This axle links a small gearmotor to a toy car's rear wheel. Distances are in mm outward from the gearbox's face.

- Gearbox: D shaft 3.0 across, 2.5 over the flat, 10 long, round for the first 1; round it a bush 4 across and 0.8 high.
- Fixed ABS carrier: bearings of 6.2 bore from 1.45 to 4.45, and of 5.7 bore from 13.1 to 16.1. Before the first there is a space 7.5 across.
- Wheel: hub from 17.1 to 26.1, with a brick-system cross hole for 4.8 across and 1.8 arms. The rim's outer lip is at 31.8; nothing may stand out past it.

The motor stalls at 40 N mm. A lean puts 32 N on the wheel, at 21.6. Children pull the wheel off and push it on with up to 65 N. Neither that pull nor the wheel's load may reach the gearbox's shaft. It runs dry. We need 40,000 a year.

Running dry in ABS bearings points to acetal. Injection moulding gives cross, journals and D bore in one shot, with a side core for the bore.

To keep bending out of the gearbox, the bore is close to the shaft only over the shaft's last 4 mm, with 0.1 mm of play. Towards the mouth it opens to 0.4 mm. Torque passes; small tilts of the axle don't.

A collar, 7.2 x 1.1 mm, floats in the 1.45 mm between gearbox and carrier. A pull on the wheel ends on the carrier, a push on the gearbox's front plate, never on the shaft. A flat on the collar keeps the gate's mark off the carrier.

The journals are 6.0 and 5.5 mm, each with 0.2 mm of play. Beyond the shaft a 2 mm core evens the wall. The cross is weakest at its root: 32 x 4.5 / 7.0 mm³ = 21 MPa, well inside acetal's strength. Its tip ends at 31.6 mm, just inside the rim.

The part in build123d (millimetres):

```python
"""Drive axle. A collar, two journals and a cross axle. The collar floats between the carrier and the gearbox's front plate, which backs it while a wheel is pushed on.
z points outward from the axle's inner end, 0.2 outside the gearbox's face; REAR_Y and MOTOR_Y count from the car's middle."""

from build123d import *

CROSS_D = 4.8
CROSS_ARM = 1.8
LEAD_IN = 0.3
WALL = 1.5
DRAFT = 1
REAR_Y = 49  # middle of the tyre
JOURNAL_D = 6
DRIVE_COLLAR = (7.2, 1.1)  # diameter, length
GATE_SUNK = 0.4  # a flat on that collar keeps the gate's vestige off the carrier
NOSE_JOURNAL_D = 5.5
BEARING_L = 3
SHAFT_PLAY = (0.1, 0.4)  # in the D bore, at the shaft's tip and at the mouth
SHAFT_LAND = 4.5
DRIVE_CORE_D = 2
TYRE_W = 20
REAR_HUB_L = 9
SHAFT_D = 3
SHAFT_FLAT = 2.5
SHAFT_L = 10
OUTPUT_BUSH = (4, 0.8)  # diameter, height
MOTOR_Y = 27.4  # the gearbox's face
CRADLE_PLAY = 0.1
MOTOR_END_PLAY = 0.2
DRIVE_Y = MOTOR_Y + MOTOR_END_PLAY  # the drive axle's inner end


def patch(z, x0, x1, y0, y1):
    """A level rectangle between its edges."""
    with BuildSketch(Plane.XY.offset(z)) as sketch:
        with Locations(((x0 + x1) / 2, (y0 + y1) / 2)):
            Rectangle(abs(x1 - x0), abs(y1 - y0))
    return sketch.sketch


def discs(z, d, places=((0, 0),)):
    """Level circles."""
    with BuildSketch(Plane.XY.offset(z)) as sketch:
        with Locations(*places):
            Circle(d / 2)
    return sketch.sketch


def cross(z, d=CROSS_D, arm=CROSS_ARM):
    """The section of a brick-system cross axle."""
    with BuildSketch(Plane.XY.offset(z)) as sketch:
        Rectangle(2 * d, arm)
        Rectangle(arm, 2 * d)
        Circle(d / 2, mode=Mode.INTERSECT)
    return sketch.sketch


def half_section(points):
    """A profile of (radius, z) to revolve."""
    with BuildSketch(Plane.XZ) as sketch:
        with BuildLine():
            Polyline(*points, close=True)
        make_face()
    return sketch.sketch


def cross_end(start, end):
    """A length of cross axle with a chamfered tip."""
    r = CROSS_D / 2
    with BuildPart() as axle:
        extrude(cross(start), end - start)
        revolve(half_section([(r - 2 * LEAD_IN, end), (r + LEAD_IN, end - 3 * LEAD_IN), (r + LEAD_IN, end)]), Axis.Z, mode=Mode.SUBTRACT)
    return axle.part


def shaft_section(z, play):
    """The D of the gearmotor's 3 mm shaft."""
    with BuildSketch(Plane.XY.offset(z)) as sketch:
        Circle((SHAFT_D + play) / 2)
        with Locations((0, SHAFT_FLAT - SHAFT_D / 2 + play / 2)):
            Rectangle(2 * SHAFT_D, SHAFT_D, align=(Align.CENTER, Align.MIN), mode=Mode.SUBTRACT)
    return sketch.sketch


def shaft_bore():
    """A sliding D bore that is close at the shaft's tip only, so that torque passes it but no bending or thrust."""
    close, wide = SHAFT_PLAY
    recess_r, recess_l = (OUTPUT_BUSH[0] + LEAD_IN) / 2, OUTPUT_BUSH[1] + CRADLE_PLAY
    floor, hub = SHAFT_L + LEAD_IN, REAR_Y - REAR_HUB_L / 2 - DRIVE_Y
    with BuildPart() as bore:
        loft([shaft_section(recess_l, wide), shaft_section(floor - SHAFT_LAND, close), shaft_section(floor, close)], ruled=True)
        revolve(half_section([(0, 0), (recess_r, 0), (recess_r, recess_l), (0, recess_l + recess_r)]), Axis.Z)
        extrude(discs(floor, DRIVE_CORE_D), hub - WALL - floor, taper=DRAFT)
    return bore.part


hub, tip = (y - DRIVE_Y for y in (REAR_Y - REAR_HUB_L / 2, REAR_Y + TYRE_W / 2))
collar_r, collar_l = DRIVE_COLLAR[0] / 2, DRIVE_COLLAR[1]
step = collar_l + BEARING_L
with BuildPart() as axle:
    revolve(half_section([(0, 0), (collar_r, 0), (collar_r, collar_l), (JOURNAL_D / 2, collar_l), (JOURNAL_D / 2, step), (NOSE_JOURNAL_D / 2, step + 2 * LEAD_IN),
                          (NOSE_JOURNAL_D / 2, hub - LEAD_IN), (NOSE_JOURNAL_D / 2 - LEAD_IN, hub), (0, hub)]), Axis.Z)
    extrude(patch(0, -collar_r, collar_r, -collar_r, GATE_SUNK - collar_r), collar_l, mode=Mode.SUBTRACT)
    add(cross_end(hub, tip))
    add(shaft_bore(), mode=Mode.SUBTRACT)

result = axle.part
```
